In a rack lift, a screw-driven nut raises a sleeve, and a rocking bar above takes the load. This part joins them. Positions run along the bar from the screw's axis, outward positive.

- Below, at 0: sleeve, 58 mm outside, four M6 threads on a 47 mm circle at 45 degrees.
- The screw's end, with a 30 mm washer, passes up through the part when lowered.
- Below, at ±156: two guide posts, each with one M12 thread.
- Above, at -50: the bar's pivot block, two M6 threads 30 mm apart lengthwise.
- Above, at -135 and +85: rubber buffers with M6 studs.
- The bar's 16 mm steel stops land at ±208, 30 mm either side of the middle.
- Worst load: 1.4 kN on the outer pair of stops, from 150 kg at the end of the bar's pad, at +195.
- All of it moves inside an apron measuring 448 x 86 mm.
- Nut and posts must align themselves before tightening.
- Quantity: 800 a year.

The outer stops set the thickness. Their 1.4 kN acts 179 mm beyond the sleeve's edge, so 250 Nm bends the strip if the posts give no help. In 12 mm plate, 56 mm wide, that is about 186 MPa, which S355 bears without ribs.

The outline follows the loads: 56 mm wide along most of its 440 mm, an 80 mm disc over the sleeve, and 80 mm wide ends under the stops. It keeps 4 mm from the apron at each end and 3 mm at each side.

A 32 mm centre hole lets the screw's washer through and gives access for grease. The M6 and M12 clearance holes are 1 mm oversize, so sleeve and posts find their own line before the screws are tightened. Only the two buffer holes are tapped.

The profile is laser-cut, the screw holes made in a jig, and the plate powder-coated.

CAD program (build123d, mm):

```python
"""Carrier."""

import math
from functools import cache
from itertools import product as pairs
from build123d import *

def grid(xs, ys):
    return list(pairs(xs, ys))


def about(centre, half):
    return centre - half, centre + half


def ring(pcd, angles, x=0, y=0):
    return [(x + pcd / 2 * math.cos(math.radians(a)), y + pcd / 2 * math.sin(math.radians(a))) for a in angles]


CORNERS = (45, 135, 225, 315)
LIFT_X = 444
CASTER_X = 600
FLOAT = 0.5  # each way: the sleeve and posts are lined up within this before their screws are tightened
TOP_WASHER = (30, 5)
SLEEVE_SCREWS = ring(47, CORNERS)
CARRIER = (440, 56, 12)
CARRIER_BOSS = 80
CARRIER_END = (26, 80)
POST_REACH = CASTER_X - LIFT_X
PIVOT_X = -50
PIVOT_SCREWS = grid(about(0, 15), (0,))
BUFFERS = grid((PIVOT_X - 85, PIVOT_X + 135), (0,))


def dots(points, d, at=(0, 0)):
    """Round holes of one size."""
    with BuildSketch() as holes:
        with Locations(*[(at[0] + x, at[1] + y) for x, y in points]):
            Circle(d / 2)
    return holes.sketch


def span(xs, ys, r=0):
    """A rectangle between two x and two y."""
    w, h = abs(xs[1] - xs[0]), abs(ys[1] - ys[0])
    with BuildSketch() as shape:
        with Locations((sum(xs) / 2, sum(ys) / 2)):
            RectangleRounded(w, h, r) if r else Rectangle(w, h)
    return shape.sketch


def opening(at, size, r=2, play=0):
    return span(about(at[0], size[0] / 2 + play), about(at[1], size[1] / 2 + play), r)


def shifted(points, x, y):
    return [(x + u, y + v) for u, v in points]


POST_SCREWS = grid(about(0, POST_REACH), (0,))


@cache
def make_carrier():
    with BuildPart() as carrier:
        with BuildSketch():
            RectangleRounded(*CARRIER[:2], 6)
            Circle(CARRIER_BOSS / 2)
            for x in about(0, (CARRIER[0] - CARRIER_END[0]) / 2):  # the bar's stops land here
                add(opening((x, 0), CARRIER_END, 6))
            Circle(TOP_WASHER[0] / 2 + 1, mode=Mode.SUBTRACT)  # the screw is greased through here
            add(dots(SLEEVE_SCREWS + shifted(PIVOT_SCREWS, PIVOT_X, 0), 6 + 2 * FLOAT), mode=Mode.SUBTRACT)
            add(dots(POST_SCREWS, 12 + 2 * FLOAT), mode=Mode.SUBTRACT)
            add(dots(BUFFERS, 6), mode=Mode.SUBTRACT)
        extrude(amount=CARRIER[2])
    return carrier.part


result = make_carrier()
```
